We need 6,000 arms a year for a quadcopter, four on each. Datum is the motor's axis, x outward; the craft's centre is at (−112.5, 0). Sizes in mm.

The motor's foot takes four M3 screws from below, on a 16 circle at −35°, 55°, 145° and 235°. The rotor's keeper screw, head 4.7, must be reached from below on the axis. A soft guard wraps the outer end and has a 3.2 peg at (13, 1).

The root is clamped between two plates from x = −78 inward, by M3 bolts at (−85.5, −9.3) and (−91.1, −2.6). It meets its neighbours on planes through the craft's centre at 38.1° and −51.9° to x. Corners are mirrored in pairs. A sleeve of leads, 8.4 wide, lies along the top.

It must survive 150 N upward at the motor without bending, and weigh little. Carbon laminate isn't available.

The knock decides this part. I take 7075-T6 plate, 5 mm thick, routed to an arm 11 mm wide. Three slots lie under the leads, 4.5, 6 and 6.5 mm wide, growing toward the motor as the moment falls. The worst section is in the first slot, 66 mm from the motor: 150 x 66 / 26 mm³ = 380 MPa, against a yield of about 500. At 4 mm thick it would reach about 600 MPa.

The arm is symmetrical through its thickness, with both edges chamfered 0.5 mm. Turned over, it fits the mirrored corners, so one shape serves all four.

The root's butt faces stop 0.05 mm short of the meeting planes, so neighbours don't jam. A window lightens it between the clamping plates. Screw holes are 3.2 mm, the peg's hole is 3.6 mm, and an 8 mm hole on the motor's axis passes a key to the keeper screw.

The model, in build123d:

```python
"""Arm."""

import math
from build123d import *

MOTOR_X, MOTOR_Y = 88.5, 69.5
REACH = math.hypot(MOTOR_X, MOTOR_Y)
SPLAY = math.degrees(math.atan2(MOTOR_Y, MOTOR_X))
ARM_T = 5
M3_CLEAR = 3.2
ROOT_BOLT = (15.5, 24)  # the outer clamping bolt, across and along the craft from its centre
STACK_PITCH = 30.5  # standard 30.5 x 30.5 M3 board pattern
ARM_W, ARM_MID = 11, -2  # the arm runs beside the line from the centre to the motor
ARM_CHAMFER = 0.5
ARM_SLOTS = [(-68, -50, 4.5), (-47, -30.5, 6), (-28, -9.5, 6.5)]  # from, to, width: under the sleeve, wider as the moment falls
ROOT_WINDOW = [(-105, 3.2, 2), (-99.5, 7.5, 2), (-95, 3, 2), (-95.5, -8.7, 2), (-102, -9.5, 2), (-106, -4.7, 2)]
ROOT_GAP = 0.05  # between each butt face and the centre line
MOTOR_PCD, MOTOR_TURN = 16, 55  # standard 16 x 16 M3 motor foot, turned so that the leads leave along the arm
SHAFT_HOLE = 8
PEG_AT, PEG_D = (13, 1), 3.2
PAD = [(-15, ARM_MID - ARM_W / 2, 12), (-9, -10.5, 6), (4.2, -12.2, 1.5), (10.5, -7.4, 8), (17.8, -5, 1.5), (20.5, 1.2, 1.5), (16.8, 7.3, 1.5),
       (7, 9.7, 8), (-0.7, 15.3, 1.5), (-8, 12.5, 4), (-13, 7.5, 8), (-19, ARM_MID + ARM_W / 2, 6)]
PLAY = 0.2


def outline(corners, plane=Plane.XY):
    """A face from corners (x, y) or (x, y, radius)."""
    area = sum(a[0] * b[1] - b[0] * a[1] for a, b in zip(corners, corners[1:] + corners[:1]))
    with BuildSketch() as sketch:
        Polygon(*[c[:2] for c in corners[::1 if area > 0 else -1]], align=None)
        for x, y, radius in (c for c in corners if len(c) > 2):
            fillet(sketch.vertices().sort_by_distance((x, y, 0))[0], radius)
    return plane * sketch.sketch


def on_arm(x, y, *radius):
    """A place beside the centre of the craft, in the arm's own coordinates."""
    p = Vector(x, -y).rotate(Axis.Z, SPLAY)
    return (p.X - REACH, p.Y, *radius)


def ring_of(count, radius, start=0):
    return [(radius * math.cos(a := math.radians(start + k * 360 / count)), radius * math.sin(a)) for k in range(count)]


MOTOR_SCREWS = ring_of(4, MOTOR_PCD / 2, MOTOR_TURN - 90)

edge = ARM_MID - ARM_W / 2, ARM_MID + ARM_W / 2
root = [(-88, edge[1], 10), on_arm(17.5, 6, 6), on_arm(17, ROOT_GAP, 1), on_arm(7, ROOT_GAP, 1), on_arm(ROOT_GAP, 7, 1), on_arm(ROOT_GAP, 15, 1),
        on_arm(8, 20, 6), on_arm(12, 28.3, 2), (-76.3, edge[0], 4)]  # butted root
with BuildPart() as arm:
    extrude(outline(PAD + root), ARM_T / 2, both=True)
    chamfer(arm.edges().filter_by(Plane.XY), ARM_CHAMFER)
    with BuildSketch():
        add(outline(ROOT_WINDOW))
        for start, end, width in ARM_SLOTS:
            with Locations(((start + end) / 2, ARM_MID)):
                SlotOverall(end - start, width)
    extrude(amount=ARM_T, both=True, mode=Mode.SUBTRACT)
    with Locations(*MOTOR_SCREWS, on_arm(*ROOT_BOLT), on_arm(STACK_PITCH / 2, STACK_PITCH / 2)):
        Hole(M3_CLEAR / 2)
    with Locations(PEG_AT):
        Hole((PEG_D + 2 * PLAY) / 2)
    Hole(SHAFT_HOLE / 2)

result = arm.part
```
